A small suction fan in a floor robot has an open impeller, and air slips back over the tops of its blades. This part closes them and turns with them.

- Datum: the fan's axis, and the flat tops of the blades as height 0.
- The impeller is moulded in ABS, with nine blades 1 mm thick at the top, from radius 12.5 mm to 29.8 mm. Outside radius 28.4 mm their tops lie 0.6 mm lower. Its back disc has a radius of 30 mm.
- The fixed lid is flat, 2.5 mm above the blades, with an inlet hole 26 mm across.
- 13,000 rpm, fine dust in the air.
- It must sit true to the axis without a fixture.
- 100,000 a year.

A flat ring covers the blades from the 13 mm eye to the disc's 30 mm edge. I mould it in ABS, like the impeller, so that the two can be welded to the nine blade tops with nothing added that could upset the balance.

The step in the blades does the centring: the ring has a shallow skirt outside 28.44 mm, which drops over the step with 0.04 mm of play. The skirt is 0.5 mm deep against a step of 0.6 mm, so the ring rests on the main blade tops, where the weld is.

If both faces of that weld were flat, ultrasonic welding would melt them only in patches. So the ring has three round ridges underneath, at radii of 16, 21 and 26 mm, each 0.25 mm high and 0.5 mm wide at its foot, to start the melt. They cross the nine blades in 27 places however the ring is turned, so it needs no lining up. Between the blades they stay as they are, alike all round, and don't upset the balance. The skirt still reaches 0.25 mm down the step when the ring is first set on the ridges, so it is centred from the start.

The ring is 1.2 mm thick. At the rim's 41 m/s a free hoop of ABS would carry 1,050 × 41² = 1.8 MPa, so strength doesn't ask for more.

Round the eye a lip rises another 0.7 mm. It narrows the gap to the lid from 1.3 to 0.6 mm just where air would leak back into the inlet.

The model, in OpenSCAD:

```openscad
// Impeller shroud. Heights count from the floor under the robot, so the blade tops lie at 69.

$fn = 180;

IMPELLER_R = 30;
FAN_EYE = 26;
IMPELLER_Z = [60.6, 69];
SHROUD_STEP = [28.4, 0.6];  // centres the shroud on the blades
// radii, height and foot; drawn as moulded, they melt into the blade tops in welding
RIDGES = [16, 21, 26];
RIDGE_H = 0.25;
RIDGE_W = 0.5;

high = IMPELLER_Z[1];
eye = FAN_EYE / 2;
r = SHROUD_STEP[0] + 0.04;
low = IMPELLER_Z[1] - SHROUD_STEP[1] + 0.1;
ridges = [
    for (at = RIDGES)
        each [[at - RIDGE_W / 2, high], [at, high - RIDGE_H], [at + RIDGE_W / 2, high]]
];

module shroud() {
    rotate_extrude()
        polygon([
            [eye, high],
            each ridges,
            [r, high],
            [r, low],
            [IMPELLER_R, low],
            [IMPELLER_R, high + 1.2],
            [eye + 1.6, high + 1.2],
            [eye + 1.2, high + 1.9],
            [eye, high + 1.9]
        ]);
}

shroud();
```
